A pivot pin is wanted for the suspension of an indoor delivery robot, two in each and 2,000 a year. It sits in reamed 12.03 mm bores through the two cheeks of an aluminium yoke, 62 mm across the outside with a gap of 34.2 mm between them. In the gap a wheel carrier rocks 11 degrees on two PTFE-lined bushes, 12.05 mm in bore, 12 mm long and 22 mm apart between their middles. The wheel's overhang loads them as a couple of up to 1,084 N each. The pin must not creep out sideways, must come out for new bushes, and may stand out by 5 mm at each end; dust from carpets gets in.

Lined bushes last on a hard, smooth shaft, so I cut the pin from hardened and ground 12 mm shafting. The running surface comes finished, and only the ends are faced, chamfered by 0.5 mm and tapped.

Strength is not the limit. The couple reaches the cheeks as about 500 N on each, 13 mm outside the bushes' middles. That bends the pin with 6.5 N m, or 38 MPa.

I make it 62 mm long, flush with the yoke. An M6 thread 12 mm deep in each end takes a screw with a large washer, which bears against the cheek, so the pin cannot creep either way. With one screw and its washer off, the pin pushes out for new bushes.

CAD program (CadQuery, mm):

```python
"""Swing pin."""

import cadquery as cq

SWING_PIN_D = 12
YOKE = (38, 62, 42)
LEAD_IN = 0.5


def spindle(steps, thread, depth=None):
    """A turned piece of steps (diameter, length) along z, tapped from both ends to depth, or with its hole right through."""
    shaft = cq.Workplane("XY")
    z = 0
    for d, h in steps:
        shaft = (
            shaft.copyWorkplane(cq.Workplane("XY", origin=(0, 0, z)))
            .circle(d / 2)
            .extrude(h)
        )
        z += h
    shaft = shaft.faces("<Z or >Z").edges().chamfer(LEAD_IN)
    for end in ("<Z", ">Z"):
        shaft = shaft.faces(end).workplane(origin=(0, 0, 0)).hole(thread, depth)
        if depth:
            shaft = (
                shaft.faces(end)
                .workplane(origin=(0, 0, 0))
                .hole(thread - PITCH[thread], depth + 3)
            )
    return shaft


PITCH = {3: 0.5, 4: 0.7, 5: 0.8, 6: 1, 8: 1, 10: 1.5}
SWING_PIN = ([(SWING_PIN_D, YOKE[1])], 6, 12)

result = spindle(*SWING_PIN)
```
